On top of a toy robot's right shoulder, beside the neck, goes a raised ornament like the padded rim of a harness. The shoulder slopes back at about 51° from upright in front and levels out near 163 mm above the floor. It also curves back toward the arm, about an upright line on the centre plane, 42 mm behind the seam of the body's halves. The pad lies between the collar, whose side leans from 20 mm off the centre plane at 154 mm height to 18 mm at 163 mm, and the arm's armour at 37.6 mm. It is located by a 2.7 mm hole that runs level from front to back, 25.4 mm off the centre and 157.2 mm up. The body's halves part on the upright plane through the neck, and the pad must not stop the back half from coming off. It sees only handling; 100,000 are needed a year.

I draw the pad as a round bar, 11.2 mm thick, bent on a 21.9 mm radius over the shoulder and then cut off by the shoulder's own surface. What remains is a smooth ridge about 10 mm wide, 2.5 mm high at the seam and up to 3.8 mm over the front slope. I mould it solid in white ABS; the thickest part is a little over the usual 3.5 mm or so, and needs long packing and cooling lest its face sink. Its front end is a ball, so no corner there invites a fingernail. The top end is a flat face 2.5 mm high with a square edge, which a nail can catch from behind; a push forward there runs along the peg, so the cement alone must hold it.

The bend's plane leans 11° outward, so the ridge draws away from the collar as it rises. At the top it stops 0.1 mm ahead of the body's seam, so it can be cemented to the front half alone.

The single 2.6 mm peg enters level while the surface slopes. On its upper side it therefore meets the shoulder later, and I let it reach 3.4 mm below the skin, measured on its axis, to get a full round grip. The underside has 0.05 mm for cement.

The model, in CadQuery:

```python
"""Right collar pad."""

import math
import cadquery as cq

GLUE_GAP = 0.05
LEAD_IN = 0.3
PEG_D, PEG_L = 2.6, 2.2
CHEST_PROFILE = [(-20, 95), (26, 95), (30, 127, 60), (30, 148.5, 22), (12.5, 162.5, 14), (-20, 163.4)]
CHEST_BOW = 42
PAD_AT, PAD_LEAN, PAD_SWEEP, PAD_R, PAD_END = (22, 138), 11, 21.9, 5.6, 49  # a ridge bent about this point
PAD_PEG = (25.4, 157.2)


def chest_form(gap):
    """The chest's side profile, grown by gap and turned about an upright line on the far side of the seam."""
    profile = cq.Wire.makePolygon([cq.Vector(0, -depth, height) for depth, height, *_ in CHEST_PROFILE], close=True)
    for depth, height, radius in CHEST_PROFILE[2:5]:
        corner = cq.selectors.NearestToPointSelector((0, -depth, height)).filter(profile.Vertices())
        profile = profile.fillet2D(radius, corner)
    return (
        cq.Workplane("YZ")
        .add(profile)
        .toPending()
        .offset2D(gap)
        .revolve(360, (CHEST_BOW, 0, 0), (CHEST_BOW, 1, 0))
    )


def chest_skin(x, z):
    """The depth of the chest's skin on its straight upper slope."""
    (low_depth, low_z, _), (high_depth, high_z, _) = CHEST_PROFILE[3:5]
    depth = low_depth + (high_depth - low_depth) * (z - low_z) / (high_z - low_z)
    return math.sqrt((CHEST_BOW + depth) ** 2 - x**2) - CHEST_BOW


def make_left_collar_pad():
    lean = math.radians(PAD_LEAN)
    plane = cq.Plane((PAD_AT[0], 0, PAD_AT[1]), (0, -1, 0), (-math.cos(lean), 0, math.sin(lean)))
    start = (
        cq.Workplane(plane)
        .transformed(rotate=(0, 0, PAD_END))
        .transformed(rotate=(90, 0, 0), offset=(PAD_SWEEP, 0, 0))
    )
    ridge = start.circle(PAD_R).revolve(90 - PAD_END - 0.3, (-PAD_SWEEP, 0, 0), (-PAD_SWEEP, 1, 0))
    rounded_end = start.sphere(PAD_R, angle1=0, angle2=90, combine=False)

    skin = chest_skin(*PAD_PEG)
    root, tip = skin + 2.6, skin - (PEG_L + 1.2)
    peg = (
        cq.Workplane("XZ", origin=(PAD_PEG[0], -tip, PAD_PEG[1]))
        .circle(PEG_D / 2)
        .extrude(root - tip)
        .faces(">Y")
        .edges()
        .chamfer(LEAD_IN)
    )
    return ridge.union(rounded_end).cut(chest_form(GLUE_GAP)).union(peg)


def make_right_collar_pad():
    return make_left_collar_pad().mirror("YZ")


result = make_right_collar_pad()
```
